Each flank of our camera drone has an oval window with a small wide-angle camera behind it. We need the piece that fills the window, holds the camera and frames its view. One design must serve both flanks.

The datum is the front of the camera's body, on the lens axis. The body is 6 x 6 mm and lies behind the datum. Its round barrel, 5 mm across, stands 2 mm forward, and the lens dome ends at 2.5 mm. The window is 10.5 mm wide (fore and aft) and 13 mm high, with corners rounded to 4.85 mm, and is cut square to the datum plane. The flank's skin crosses the lens axis 5 mm out and slopes by 23°, further out toward the rear. The piece should end flush with it. It goes in from outside, with the camera already fitted.

It sits in full sun and carries only the camera's 0.4 g. 40,000 a year.

I make it a small open cup, injection moulded in ASA because it lives in the sun. The outside is 10.4 x 12.9 mm at the floor and tapers by 0.5° toward the rim, which releases it from the mould. It is bonded in place. The floor goes in first and is the widest part: at the window's full 10.5 x 13 mm it would have no clearance, and the least moulding error would make it jam. So it is 0.05 mm smaller than the window all round, which also leaves room for the glue.

The floor is 1.1 mm thick with a 5.1 mm hole. The camera's barrel goes through from behind and its body stops against the floor, which fixes the lens in height and direction. The dome then stands 1.4 mm above the floor, inside the cup.

The rim is cut off at 23° to lie flush with the flank, so it is about 2.8 mm high in front and 7.2 mm at the rear. Its inner wall opens outward by 3°, which releases the core and widens the view. The oval is symmetrical top to bottom, so the same piece fits left and right.

CAD program (FreeCAD, mm):

```python
"""Side bezel. z points out of the flank from the bezel's floor, x rearward."""

import math
import FreeCAD as App
import Part
from FreeCAD import Vector

EYE_W = 10.5
EYE_H = 13
EYE_FLOOR = 34.6
EYE_FACE = 39.6
EYE_SLANT = 23
GLUE = 0.05                                             # gap all round in the window


def tan(degrees):
    return math.tan(math.radians(degrees))


def oval(z, grow=0.0):
    """The window's outline at height z, moved out all round by grow."""
    radius = EYE_W / 2 - 0.4
    u, v = EYE_W / 2 - radius, EYE_H / 2 - radius
    arcs = [Part.makeCircle(radius + grow, Vector(x, y, z), Vector(0, 0, 1), angle, angle + 90)
            for x, y, angle in ((u, v, 0), (-u, v, 90), (-u, -v, 180), (u, -v, 270))]
    edges = []
    for arc, following in zip(arcs, arcs[1:] + arcs[:1]):
        edges += [arc, Part.makeLine(arc.Vertexes[-1].Point, following.Vertexes[0].Point)]
    return Part.Wire(edges)


def prism(start, finish, draft, grow=0.0):
    """The oval carried along z from start to finish, narrowing by draft on the way."""
    last = oval(finish, grow - abs(finish - start) * tan(draft))
    return Part.makeLoft([oval(start, grow), last], True, True)


bezel = prism(0, 9, 0.5, grow=-GLUE)
bezel = bezel.cut(prism(9, 1.1, 3, grow=-1))

# everything above the slanted face
face = EYE_FACE - EYE_FLOOR
rise = 10 * tan(EYE_SLANT)
above = Part.Face(Part.makePolygon([
    Vector(-10, -10, face - rise),
    Vector(10, -10, face + rise),
    Vector(10, -10, 20),
    Vector(-10, -10, 20),
    Vector(-10, -10, face - rise),
])).extrude(Vector(0, 20, 0))
bezel = bezel.cut(above)

bezel = bezel.cut(Part.makeCylinder(5.1 / 2, 4, Vector(0, 0, -1)))  # seat of the side camera

result = bezel
Part.show(result)
```
